One part has to close the drive end of a worm housing, hold the worm's bearing and carry the hydraulic motor. Zero is the housing's end face, plus is outward.

The end face is 140 wide and 120 high, with sides leaning in 1.2° from mid-height, corners bevelled by 9, a 105 bore, and four M20 threads on 104 × 86. The bearing's outer ring ends at −8 and can push out with 434 kN; its cage, 70 mm across, must turn free. A 6 mm grease channel in the bore's wall, at mid-height on one side, ends at −2.5 and must connect to the bearing. The 48 mm shaft ends at +24.5 and needs a 48 × 62 × 8 seal. The motor has an SAE J744 A flange: pilot 82.55, two M12 bolts at 106.4, level with the shaft. It's hosed down outdoors. We make 500 a year.

The 434 kN sets everything. Four M20 class 12.9 screws at 200 kN each clamp with 800 kN. I estimate about 490 MPa in the plate, so it is milled from 42CrMo4, which yields at about 650; cast iron would not do. Under the screw heads it is about 730 MPa: 200 kN on 274 mm², a bearing face of 28.87 mm round a 22 mm hole. That is above yield, but the steel around supports it there, and the usual limit under a head is about 0.9 of the tensile strength of 900, or 810 MPa.

The plate follows the housing's outline and is 36 mm thick. The screw heads are sunk 20 mm to leave the motor's face flat, with 16 mm of steel beneath them. A spigot of 104.94 mm reaches in 8 mm and backs the bearing ring. It has a 10 mm notch on each side, so the grease gets through whichever way up the adapter is fitted.

An O-ring groove round the spigot seals the joint. The shaft seal sits in a 62 mm seat open to the bearing. Outside are an 82.65 mm recess, 10 mm deep, for the motor's pilot, and two M12 threads 22 mm deep. Past a plain recess, water from the hose would creep along the pilot to the splines and the back of the shaft seal. So the recess's mouth is stepped out to 88.05 mm, 1.5 mm deep, for an 82 × 2 O-ring. It sits on the motor's pilot, and the motor's flange squeezes it by 0.5 mm. The step leaves 2.2 mm of steel to the countersinks of the M12 threads. The O-ring is packed with the unit, and whoever fits the motor must slip it over the pilot first. A motor with an undercut in its flange beside the pilot needs an unbroken bead of flange sealant instead.

The model, in FreeCAD:

```python
"""Motor adapter."""

from math import radians, tan

import FreeCAD as App
import Part
from FreeCAD import Vector

EDGE = 1  # chamfer of machined edges
DRAFT = 1.2
BOSS_END = 228
BOSS_WIDTH = 140
BOSS_HEIGHT = 120
BOSS_CHAMFER = 9
BOSS_ROUND = 4
BEARING_D = 105
BEARING_WIDTH = 32
SHOULDER_X, TANDEM_PITCH = 145, 43
BEARING_XS = (SHOULDER_X, SHOULDER_X + TANDEM_PITCH)
CUP_X = BEARING_XS[-1] + BEARING_WIDTH
NOTCH_WIDTH = 10
CAP_THICK = 36
SPIGOT_PLAY, CAGE_ROOM_D, CAGE_ROOM_Z, CAP_BORE_D = 0.06, 84, 1, 50
CAP_SCREW_D = 20
CAP_SCREW_GRID, CAP_SCREW_WELL_D, CAP_SCREW_SUNK = (104, 86), 31.5, 20
MOTOR_PILOT_D, MOTOR_PILOT_DEPTH, MOTOR_BOLT_SPAN, MOTOR_BOLT_D = 82.65, 10, 106.4, 12  # SAE J744 A, for a pilot of 82.55
MOTOR_BOLT_THREAD, MOTOR_BOLT_DRILLED = 22, 27.5
SHAFT_SEAL_D = 62
SHAFT_SEAL_WIDTH = 8
SEAL_SEAT_FLOOR = CAGE_ROOM_Z + EDGE + SHAFT_SEAL_WIDTH
ADAPTER_SPIGOT = BOSS_END - CUP_X
CAP_ORING = 106
CORD = 2
GROOVE_WIDTH = 2.7
GROOVE_DEPTH = 1.5
SCREWS = {6: (1, 10, 5, 6.6, 11), 10: (1.5, 16, 8, 11, 18), 12: (1.75, 18, 10, 13.5, 20), 16: (2, 24, 14, 17.5, 26),
          20: (2.5, 30, 17, 22, 33)}
POINT = 1 / tan(radians(118 / 2))  # length of a drill's point, by its radius


def turned(corners):
    """A solid of revolution about the z axis; its section runs through corners (r, z)."""
    points = [Vector(r, 0, z) for r, z in corners]
    face = Part.Face(Part.makePolygon(points + points[:1]))
    return face.revolve(Vector(0, 0, 0), Vector(0, 0, 1), 360)


def band(r0, r1, z0, z1):
    """The section of a square groove or ring."""
    return [(r0, z0), (r1, z0), (r1, z1), (r0, z1)]


def tapped_hole(d, thread, drilled):
    """A blind tapped hole from z = 0 down, with its countersink and the drill's point."""
    r, core, mouth = d / 2, round(d - SCREWS[d][0], 1) / 2, (d + EDGE) / 2
    return turned([(0, 0), (mouth, 0), (r, r - mouth), (r, -thread), (core, -thread), (core, -drilled),
                   (0, -drilled - core * POINT)])


def recess(d, depth, lead_in):
    """A flat-bottomed bore from z = 0 down, chamfered at its mouth."""
    return turned([(0, 0), (d / 2 + lead_in, 0), (d / 2, -lead_in), (d / 2, -depth), (0, -depth)])


def boss_corners():
    """The outline of the housing's end face and of the adapter on it; the sides lean in from the parting, at mid-height."""
    half, top = BOSS_WIDTH / 2, BOSS_HEIGHT / 2
    side = half - (top - BOSS_CHAMFER) * tan(radians(DRAFT))
    upper = [(half, 0), (side, top - BOSS_CHAMFER), (side - BOSS_CHAMFER, top),
             (BOSS_CHAMFER - side, top), (-side, top - BOSS_CHAMFER)]
    return upper + [(-x, -y) for x, y in upper]


def bearing_cap(spigot):
    """The adapter without its motor face. z = 0 lies on the housing; the spigot holds the bearing's cup."""
    r, seat, groove = (BEARING_D - SPIGOT_PLAY) / 2, SHAFT_SEAL_D / 2, (CAP_ORING + CORD) / 2
    points = [Vector(x, y, 0) for x, y in boss_corners()]
    cap = Part.Face(Part.makePolygon(points + points[:1])).extrude(Vector(0, 0, CAP_THICK))
    # The upright edges are rounded, except those at the parting, y = 0
    uprights = [e for e in cap.Edges
                if abs(e.CenterOfMass.z - CAP_THICK / 2) < 0.1 and abs(e.CenterOfMass.y) > 1]
    cap = cap.makeFillet(BOSS_ROUND, uprights)
    cap = cap.makeChamfer(EDGE / 2, [e for e in cap.Edges if e.CenterOfMass.z > CAP_THICK - 0.1])
    cap = cap.fuse(turned([(0, 0), (r, 0), (r, EDGE / 2 - spigot), (r - EDGE / 2, -spigot), (0, -spigot)]))
    cap = cap.removeSplitter()
    # Room for the rollers' cage, the shaft seal's seat and the shaft's way out
    cap = cap.cut(turned([
        (0, -spigot), (CAGE_ROOM_D / 2, -spigot), (CAGE_ROOM_D / 2, CAGE_ROOM_Z),
        (seat + EDGE / 2, CAGE_ROOM_Z), (seat, CAGE_ROOM_Z + EDGE / 2),
        (seat, SEAL_SEAT_FLOOR), (CAP_BORE_D / 2, SEAL_SEAT_FLOOR), (CAP_BORE_D / 2, CAP_THICK), (0, CAP_THICK)]))
    cap = cap.cut(turned(band(groove - GROOVE_WIDTH / 2, groove + GROOVE_WIDTH / 2, 0, GROOVE_DEPTH)))
    # A grease notch on each side of the spigot, so that the cap fits either way up
    cap = cap.cut(Part.makeBox(BEARING_D, NOTCH_WIDTH, spigot - EDGE,
                               Vector(-BEARING_D / 2, -NOTCH_WIDTH / 2, -spigot)))
    for x in (-CAP_SCREW_GRID[0] / 2, CAP_SCREW_GRID[0] / 2):
        for y in (-CAP_SCREW_GRID[1] / 2, CAP_SCREW_GRID[1] / 2):
            cap = cap.cut(Part.makeCylinder(SCREWS[CAP_SCREW_D][3] / 2, CAP_THICK, Vector(x, y, 0)))
            cap = cap.cut(Part.makeCylinder(CAP_SCREW_WELL_D / 2, CAP_SCREW_SUNK,
                                            Vector(x, y, CAP_THICK - CAP_SCREW_SUNK)))
    return cap


adapter = bearing_cap(ADAPTER_SPIGOT)
# SAE J744 A two-bolt motor face; the recess is stepped at its mouth for an 82 x 2 O-ring on the motor's pilot
adapter = adapter.cut(turned(band(0, MOTOR_PILOT_D / 2, CAP_THICK - MOTOR_PILOT_DEPTH, CAP_THICK)))
step = recess(MOTOR_PILOT_D + 2 * GROOVE_WIDTH, GROOVE_DEPTH, EDGE / 2)
adapter = adapter.cut(step.translated(Vector(0, 0, CAP_THICK)))
for x in (-MOTOR_BOLT_SPAN / 2, MOTOR_BOLT_SPAN / 2):
    hole = tapped_hole(MOTOR_BOLT_D, MOTOR_BOLT_THREAD, MOTOR_BOLT_DRILLED)
    adapter = adapter.cut(hole.translated(Vector(x, 0, CAP_THICK)))

result = adapter.removeSplitter()
Part.show(result)
```
